An attic ladder folds in three sections. This is one side member of the top section, which stays fixed to the hatch. In use it slopes at 68°.

Positions are (mm down from the upper end, mm from the middle line toward the climber).

- The next section's stile, 80 deep, butts against the lower end at 940.
- Four level treads, centred at 130, 365, 600 and 835. Each ends in a dovetail tongue 11.9 long, 15.8 thick at the shoulder, with 76° flanks and round ends 52 apart between centres.
- Brackets outside: M6 screws at (181, 0) and (717, 0).
- Fold strap outside: M6 screws at (908.5, 18.8) and (855.4, -17.0).
- The next section's strap, 25 wide, turns about (940, 40) close to the outer face and can sit up to 0.8 mm further in.
- Load: 750 N downward at the fold.
- 30,000 a year.

Pine, crosscut from 80 × 27 mm stock with 2 mm rounded edges. Strength does not set the size. The load acts at the pivot, 121 mm ahead of the lower bracket's screw: 750 × 121 = 91 Nm. Even in the wood behind a tread socket that would be under 6 MPa.

The joints do set it: 27 mm leaves 15 mm behind the 12 mm tread sockets. These are dovetailed and lie level, like the treads. They open at the rear edge, so the treads slide in, and end round in front, which stops them.

Each M6 hole is 6.4 mm, a close fit on the screw, and opens to 7.7 mm for 11 mm from the inner face to take a tee nut's barrel. At the lower front corner the outer face is relieved 1.5 mm over a 27 mm band at 34°. The other strap's eye then swings free even when it sits 0.8 mm further in.

The part in CadQuery (millimetres):

```python
"""Near top stile."""

from math import cos, radians, sin, tan
import cadquery as cq

SLOPE = 68
NUT_HOLE = 7.7
SHANK_HOLE, NUT_DEPTH = 6.4, 11  # close clearance for M6 (ISO 273) in the stiles, right up to the nuts' barrels
STILE_D = 80
STILE_T = 27
STILE_R = 2
TOP_L = 940
TREAD_D, TREAD_T, FIRST_TREAD, PITCH, TREADS = 80, 28, 130, 235, 12
DOVETAIL_W, DOVETAIL_L, DOVETAIL_ANGLE = 22, 12, 76
STRAP_W = 25
STRAP_HOLES = (38, 102)
STRAP_ANGLE = 34
RELIEF_W, RELIEF_DEPTH = STRAP_W + 2, 1.5  # in the stile's corner under the outer strap, where the inner strap's eye swings
BRACKET_AT = (181, 717)


def strap_holes(s, edge, way):
    """A strap's holes, from a pivot at s on the front (1) or rear (-1) edge, up (-1) or down (1) the stile."""
    return [(s + way * d * cos(radians(STRAP_ANGLE)), edge * (STILE_D / 2 - d * sin(radians(STRAP_ANGLE)))) for d in STRAP_HOLES]


holes = [(s, 0) for s in BRACKET_AT] + strap_holes(TOP_L, 1, -1)
TREAD_AT = [FIRST_TREAD + i * PITCH for i in range(TREADS)]
NECK = DOVETAIL_W - 2 * DOVETAIL_L / tan(radians(DOVETAIL_ANGLE))
NOSE = (TREAD_D - TREAD_T) / 2  # from the tread's middle to the centre of its nose

stile = (
    cq.Workplane("YZ", origin=(0, 0, -STILE_T / 2))
    .rect(STILE_D, STILE_T)
    .extrude(TOP_L)
    .edges("|X")
    .fillet(STILE_R)
)

# dovetail sockets, open at the rear edge
nose = (
    cq.Workplane("YZ", origin=(NOSE, 0, 0))
    .polyline([(0, 0), (NECK / 2, 0), (DOVETAIL_W / 2, -DOVETAIL_L), (0, -DOVETAIL_L)])
    .close()
    .revolve(180, (0, 0), (0, -1))
)
socket = (
    cq.Workplane("YZ", origin=(NOSE, 0, 0))
    .polyline([
        (-NECK / 2, 0),
        (NECK / 2, 0),
        (DOVETAIL_W / 2, -DOVETAIL_L),
        (-DOVETAIL_W / 2, -DOVETAIL_L),
    ])
    .close()
    .extrude(-TREAD_D)
    .union(nose)
    .rotate((0, 0, 0), (0, 0, 1), SLOPE)
)
for s in TREAD_AT:
    if s < TOP_L:
        stile = stile.cut(socket.translate((s, 0, 0)))

stile = (
    stile.copyWorkplane(cq.Workplane("XY"))
    .pushPoints(holes)
    .cboreHole(SHANK_HOLE, NUT_HOLE, NUT_DEPTH)
)

relief = (
    cq.Workplane("XY")
    .box(STILE_D, RELIEF_W, RELIEF_DEPTH, centered=(True, True, False))
    .rotate((0, 0, 0), (0, 0, 1), -STRAP_ANGLE)
    .translate((TOP_L, STILE_D / 2, -STILE_T))
)

result = stile.cut(relief)
```
